We need the seal between the tub and lid of a robotic mower, which is hosed down and must reach IP66. It lies in a groove in the tub's flat rim, and the lid closes flush on that rim.

- Groove: 5.4 mm wide at the top, 5.3 mm at the floor, 4 mm deep.
- Its inner wall follows, in mm from the mower's centre line and front axle, (±62, −342) with corner radius 30, (±107, −270) with radius 60, and (±107, 133) with radius 22.
- Sixteen screws outside the groove pull the lid down. Between them the lid may bow up by 0.45 mm.

It sees −10 to 60 °C, stays squeezed for years, and is reused when a dealer opens the lid. We build 60,000 mowers a year, with one seal each.

The seal must still press where the lid bows, and must not fill the groove, since rubber gives way but doesn't shrink. I choose silicone, which keeps its spring under long squeeze. It is pressed as one closed ring in the groove's own outline, so there is no joint to leak and no corner to stretch.

The section is 5 mm high in a 4 mm groove: 20 % of squeeze at the screws and (5 − 4.45) / 5 = 11 % at the worst bow. It is 3.6 mm wide at the foot and about 3.25 mm at the top. That is some 17 mm² in a groove of 21 mm², which leaves a fifth for the rubber to spread into. The sides lean 2 degrees, so the ring leaves its mould easily. It lies at least 0.8 mm clear of the groove's walls and drops in without being pushed.

The part in CadQuery (millimetres):

```python
"""Lid seal."""

import cadquery as cq

TUB_RIM = [(62, -342, 30), (107, -270, 60), (107, 133, 22)]  # right half
SEAL_GROOVE_W = 5.4
SEAL_GROOVE_H = 4

right = [(x, y, 0) for x, y, _ in TUB_RIM]
left = [(-x, y, 0) for x, y, _ in reversed(TUB_RIM)]
rim = cq.Wire.makePolygon(right + left, close=True)
for _, y, radius in TUB_RIM:
    rim = rim.fillet2D(radius, [v for v in rim.Vertices() if abs(v.Center().y - y) < 1e-4])


def drafted(by, draft):
    """The rim's outline moved outward and extruded with a draft."""
    return (
        cq.Workplane("XY")
        .add(rim)
        .toPending()
        .offset2D(by)
        .extrude(SEAL_GROOVE_H + 1, combine=False, taper=draft)
    )


seal = drafted(SEAL_GROOVE_W - 0.9, 2).cut(drafted(0.9, -2))

result = seal
```
